- This arm holds one end of a toy robot's coin tray and follows a shared pivot shaft through 52°. It isn't driven directly.
- Datum: the pivot axis, with the arm level.
- A plastic crank on the shaft has a hub 6 mm across on the axis, and a 2.3 mm screw 10 mm ahead that ends in the arm with 2.5 mm of bite.
- The tray's tab, 9 mm long and 2.5 mm thick, enters 55 mm ahead. A 1.2 mm lead leaves through the arm directly above it.
- A link turns on a 2 mm steel pin 19 mm ahead and 9 mm above.
- Pressing the tray puts 10 N on the arm, 51.5 mm ahead; the link answers with 31 N, pulling up and to the rear.
- Volume: 20,000 a year, for indoor use.

Since nothing drives it directly, the arm can end just behind its pivot. I finish it there in a fork 6.1 mm wide for the 6 mm hub, open to the rear. The link pulls the arm rearward, so the fork's closed end bears on the hub and the load never tries to open the prongs. They end 5 mm behind the axis.

The crank's screw takes a 1.8 mm pilot and stops the arm from turning on the hub.

Laser-cut 2.5 mm plywood is strong enough at 13.5 mm deep: 10 N × 26.5 mm gives 3.5 MPa just ahead of the link pin. A lobe of 6 mm radius surrounds the pin's 2.3 mm hole, because the hole lies above the arm's own edge.

At the tray I cut a 9 × 2.7 mm slot and extend it upward with a 2 mm wide notch for the lead.

CAD program (OpenSCAD, mm):

```openscad
// Right arm.

$fn = 96;

T = 2.5;  // three-ply basswood
SLOT_W = T + 0.2;
TAB_L = 9;
PILOT_D = 1.8;
RUN_D = 2.3;
ARM_L = 59.5;
ARM_H = 13.5;
LOBE = [-19, 9];
LOBE_R = 6;
FORK_W = 6.1;
FORK_R = 7.5;
FORK_END = 5;
FORK_FILLET = 0.6;
WIRE_NOTCH_D = 2;
WIRE_NOTCH_Z = 2.9;
TRAY_Y = -55;
CRANK_HOLES = [-10, -15];

// A slot from one arc centre to the other.
module slot(from, to, d) {
    hull() {
        translate(from) circle(d = d);
        translate(to) circle(d = d);
    }
}

// The arm from its tip to the pivot, without the fork.
module forearm() {
    translate([-ARM_L, -ARM_H / 2]) square([ARM_L, ARM_H]);
    translate([-ARM_L, 0]) circle(d = ARM_H);
    translate(LOBE) {
        circle(r = LOBE_R);
        translate([-LOBE_R, -LOBE_R]) square([2 * LOBE_R, LOBE_R]);
    }
}

module fork() {
    intersection() {
        circle(r = FORK_R);
        square([2 * FORK_END, 2 * FORK_R], center = true);
    }
}

module holes() {
    translate(LOBE) circle(d = RUN_D);
    translate([TRAY_Y, 0]) {
        square([TAB_L, SLOT_W], center = true);
        slot([0, 0], [0, WIRE_NOTCH_Z], WIRE_NOTCH_D);  // the lead lies over the tray's tab
    }
    translate([CRANK_HOLES[0], 0]) circle(d = PILOT_D);
}

linear_extrude(height = T)
    difference() {
        // rounds the corners of the fork's tips
        offset(r = FORK_FILLET) offset(delta = -FORK_FILLET)
            difference() {
                union() {
                    fork();
                    forearm();
                }
                slot([0, 0], [2 * FORK_R, 0], FORK_W);  // sits on the crank's hub
            }
        holes();
    }
```
